In a drone's camera mount, a servo crank levels the camera by pushing against a fixed pin. Design the rod between the two.

- Distance between the pin centres: 62.89 mm.
- At both ends it turns on a greased brass bush, 4.44 mm outside. The room between the shoulders is 2.3 mm, and it must not bind there.
- The crank is 10 mm long, but at full roll the rod's line passes only 6.1 mm from the crank's axis. The servo stalls at 1.76 N m, so the force reaches about 290 N in push or pull.
- It swings back and forth all through a flight. Play shows as a shaking picture.
- Dust, no rain. One per craft, 500 a year.

This is a short strut with two accurate eyes. I laser cut it from 2 mm 6061-T6 sheet and ream the eyes afterwards, because a laser edge is too rough and tapered for a bearing.

At 2 mm thick it has 0.3 mm of side play between the shoulders. The eyes are 4.5 mm, 0.06 mm over the bush: room for grease with little lost motion.

The link is a plain slot shape, 7.5 mm wide, so 1.5 mm of metal surrounds each eye. Pulling, 290 N on 2 x 1.5 x 2 = 6 mm² gives 48 MPa. Pushing, it would buckle across its thickness at about π² x 70,000 x 5 / 62.9² = 870 N, three times the load. A straight flat strip is therefore enough, with no rib or bend.

CAD program (build123d, mm):

```python
"""Roll link."""

import math
from build123d import *

LINK_PIN = (0, 182)
ROLL_SERVO_AT = (-62, 173.5)
CRANK, CRANK_ANGLE = 10, 95  # 1.8 to 1 when level, 2.4 to 1 or more at full roll
LINK_W, LINK_T, LINK_EYE = 7.5, 2, 4.5
CRANK_PIN = (ROLL_SERVO_AT[0] + CRANK * math.cos(math.radians(CRANK_ANGLE)), ROLL_SERVO_AT[1] + CRANK * math.sin(math.radians(CRANK_ANGLE)))
LINK_L = math.dist(CRANK_PIN, LINK_PIN)

with BuildPart() as link:
    with BuildSketch():
        with Locations((LINK_L / 2, 0)):
            SlotCenterToCenter(LINK_L, LINK_W)
    extrude(amount=LINK_T)
    with Locations((0, 0), (LINK_L, 0)):
        Hole(LINK_EYE / 2)

result = link.part
```
